On a drilling boom, the holder of a 5 m drill feed tips through 90 degrees about this pivot. Starting at the outer face of the near cheek, the pin passes a 20 mm cheek with a 70 mm hole, a bronze bush from 20.5 to 70.5 mm, a space closed in by the holder's tube, a second bush from 261.5 to 311.5 mm, and the far cheek from 312 to 332 mm. The bushes are about 70 mm in bore and turn with the holder; the pin must stay still in the cheeks. The near cheek has two M10 threads, 50 mm either side of the axis. Cylinder, thrust and weight together load the pivot with up to 150 kN across the pin. Grit and water are everywhere, and grease must reach both bushes from outside. Sixty rigs a year have one each.

Each bush takes 75 kN, which is 21 MPa on 70 x 50 mm. The force acts about 35 mm from the middle of its cheek, so the pin bends with 2.7 kNm, or 79 MPa. I turn it from 42CrMo4, which has ample strength and is harder against the bronze than mild steel, and plate it with zinc.

The shaft is 69.9 mm across and 332 mm long, flush with the far cheek, and has a slim lead at its tip so that it finds the second cheek. A 130 mm flange, 10 mm thick, takes two M10 screws, which keep the pin from turning and from walking out.

One grease way serves both bushes. A 9 mm hole runs in from a nipple thread in the flange, and a 5 mm cross hole opens 105 mm down, in the space between the bushes. Grease fills it and leaves outward through both, taking the grit with it.

The model, in OpenSCAD:

```openscad
// Dump pin.

$fn = 192;
eps = 0.01;

PORT_DEPTH = 12;  // port threads, ISO 9974
PLAY = 0.1;
PIN_HEAD = 10;
GREASE_REACH = 105;
CASING_Y = 146;

pivot_d = 70;
flange = 130;
screw_clear = 11;  // M10
spots = [[-50, 0], [50, 0]];
grease_d = 9;
grease_thread = 10;
outlet_d = 5;

length = 2 * CASING_Y + 40;
d = pivot_d - PLAY;
outlet = min(length / 2, GREASE_REACH);


// A drilled way along +z with the drill's point at its end.
module drill(d, depth) {
    rotate_extrude()
        polygon([[0, -eps], [d / 2, -eps], [d / 2, depth], [0, depth + 0.3 * d]]);
}


// Through the flange.
module holes(d, points) {
    for (p = points)
        translate([p[0], p[1], -eps])
            cylinder(d = d, h = PIN_HEAD + 2 * eps);
}


// From the nipple in the pin's flange to its bush, or to the room between its two bushes.
module pin_ports() {
    translate([0, 0, PIN_HEAD]) rotate([180, 0, 0]) {
        drill(grease_d, PIN_HEAD + outlet + 4);
        translate([0, 0, -eps]) cylinder(d = grease_thread, h = PORT_DEPTH + eps);
    }
    translate([0, pivot_d / 2, -outlet]) rotate([90, 0, 0])
        drill(outlet_d, pivot_d / 2);
}


// Its flange lies on z = 0, the near cheek's outer face, and its shaft runs in toward -z;
// screws through the flange keep the pin in and from turning.
module flanged_pin() {
    difference() {
        rotate_extrude()
            polygon([
                [0, -length],
                [d / 2 - 2, -length],
                [d / 2, 4 - length],
                [d / 2, 0],
                [flange / 2, 0],
                [flange / 2, PIN_HEAD - 1],
                [flange / 2 - 1, PIN_HEAD],
                [0, PIN_HEAD]
            ]);
        holes(screw_clear, spots);
        pin_ports();
    }
}


flanged_pin();
```
